This part closes the gear case at the root of a robot arm and steadies the free end of an idler gear's pin. Origin on the arm's yaw axis, x toward the robot's middle, z = 0 on the case's rim.

The rim is round at the outer end, 45 mm radius, and widens to 96 mm between straight sides from x = 32. Another housing stands on the same rim from x = 100, and the case's cavity runs on under it to x = 119.5. A 71.96 mm hub turns through on the axis. The pin's 5.99 mm end stands 5 mm above the rim at (48.85, 26.07) and pushes sideways with up to 3.3 kN. The idler's own hub turns 0.1 mm below the rim. M3 threads wait at (31, ±37) and (64, ±43). Over the axis, an 80 mm plate turns 5.5 mm above the rim.

Outdoor use, dust and showers; 20 a year.

The pin decides the thickness. With 5 mm of plate round its 6 mm end, 3.3 kN gives 3,300 / (6 × 5) = 110 MPa of bearing pressure, which 6061-T6 carries. It also leaves 0.5 mm under the turning plate.

The lid is milled from plate, flat underneath because the idler's hub runs so close. Its outline follows the rim and stops at x = 99.5, half a millimetre short of the next housing. The hub's hole is 73 mm, about 0.5 mm clear all round, which leaves an 8.5 mm band at the round end.

Left open, the 0.5 mm gap round the hub would let dust and showers into the gears, and so would the 0.5 mm slot before the next housing, for about 70 mm of its length. So the hub's hole has a groove in its wall, 2.6 mm wide and 75.4 mm across, for an O-ring 72 × 2 that the hub squeezes by 14%. The groove leaves 1.2 mm of plate above and below it, and 7.3 mm of the band behind it. The O-ring is greased and laid in before the lid goes on. Silicone sealant closes the rim, in a thin film kept off the inner edge so that none reaches the gears, and closes the slot from above once the next housing stands. For the slot it is a non-sag grade, wiped in no more than 2 mm of the 5 mm depth, because gear teeth turn right under it.

Four countersunk M3 screws hold it, with their heads flush. The lid lines up on the pin itself as it goes on; the screws' cones then carry the pin's side push, about 0.8 kN each on average.

CAD program (build123d, mm):

```python
"""Case lid. z = 0 on its top, 5 mm above the case's rim."""

from math import acos, asin, atan2, cos, hypot, pi, sin
from build123d import *

ROOT_X = 190  # arm roots from the middle
CLEAR = {2.5: 2.9, 3: 3.4, 4: 4.5, 5: 5.5, 6: 6.6, 8: 9}
SUNK_HEAD = 2.24  # ISO 10642: head over thread diameter
MODULE = 1.5
CASE_R = 45
CASE_HALF = 48
LID_T = 5
YAW_Z = 54
DRIVE_Z = 32
IDLER_Z = 20
YAW_CENTRES = 78
IDLER_TO_YAW, IDLER_TO_DRIVE = MODULE * (IDLER_Z + YAW_Z) / 2, MODULE * (IDLER_Z + DRIVE_Z) / 2
IDLER_ANGLE = acos((IDLER_TO_YAW ** 2 + YAW_CENTRES ** 2 - IDLER_TO_DRIVE ** 2) / (2 * IDLER_TO_YAW * YAW_CENTRES))
IDLER_AT = (IDLER_TO_YAW * cos(IDLER_ANGLE), IDLER_TO_YAW * sin(IDLER_ANGLE))
IDLER_THROW = 0.15
IDLER_SEAT = (IDLER_AT[0] - IDLER_THROW, IDLER_AT[1])
LID_HOLE = 6
YAW_HUB_D = 72
HUB_GROOVE = (75.4, 2.6)  # diameter and width, for an O-ring 72 x 2 that the hub squeezes by 14%
LID_SCREWS = [(x, s * y) for x, y in ((31, 37), (64, 43)) for s in (-1, 1)]
HOUSING_W = 180
DOWN = (Align.CENTER, Align.CENTER, Align.MAX)


def belt(*wheels):
    """The outline of a belt laid anticlockwise round (u, v, radius) wheels; radius 0 is a corner."""
    runs = []
    for (u0, v0, r0), (u1, v1, r1) in zip(wheels, wheels[1:] + wheels[:1]):
        a = atan2(v1 - v0, u1 - u0) - pi / 2 + asin((r0 - r1) / hypot(u1 - u0, v1 - v0))
        runs.append((Vector(u0 + r0 * cos(a), v0 + r0 * sin(a)), Vector(u1 + r1 * cos(a), v1 + r1 * sin(a)), r1))
    edges = []
    for (start, end, r), (onward, _, _) in zip(runs, runs[1:] + runs[:1]):
        edges += [Edge.make_line(start, end)] + ([Edge.make_tangent_arc(end, end - start, onward)] if r else [])
    return Face(Wire(edges))


def slab(sketch, axis, start, end, mode=Mode.ADD):
    """Extrudes a sketch along an axis; (u, v) is (y, z) for X, (x, z) for Y and (x, y) for Z."""
    plane = {"X": Plane.YZ.offset(start), "Y": Plane.XZ.offset(-start), "Z": Plane.XY.offset(start)}[axis]
    extrude(plane * sketch, end - start, dir=tuple(float(axis == a) for a in "XYZ"), mode=mode)


def on(normal, level, spots=((0, 0),)):
    """Places on a face that looks along +X ... -Z, each with its z pointing out; spots as in slab."""
    axis, sign = "XYZ".index(normal[1]), int(normal[0] + "1")
    return [Plane((*s[:axis], level, *s[axis:]), z_dir=tuple(sign * (k == axis) for k in range(3))).location for s in spots]


def drill(places, d, depth):
    with Locations(*places):
        Cylinder(d / 2, depth, align=DOWN, mode=Mode.SUBTRACT)


def sink(places, d, top):
    with Locations(*places):
        Cone(d / 2, top / 2, (top - d) / 2, align=DOWN, mode=Mode.SUBTRACT)


def lid_holes(spots):
    drill(on("+Z", 0, spots), CLEAR[3], LID_T)
    sink(on("+Z", 0, spots), CLEAR[3], 3 * SUNK_HEAD)


def case_outline(length):
    return belt((0, 0, CASE_R), (32, -CASE_HALF, 0), (length, -CASE_HALF, 0), (length, CASE_HALF, 0), (32, CASE_HALF, 0))


with BuildPart() as lid:
    slab(case_outline(ROOT_X - HOUSING_W / 2 - 0.5), "Z", -LID_T, 0)
    drill(on("+Z", 0), YAW_HUB_D + 1, LID_T)
    drill(on("+Z", (HUB_GROOVE[1] - LID_T) / 2), *HUB_GROOVE)  # halfway down the hole's wall
    drill(on("+Z", 0, [IDLER_SEAT]), LID_HOLE, LID_T)
    lid_holes(LID_SCREWS)

result = lid.part
```
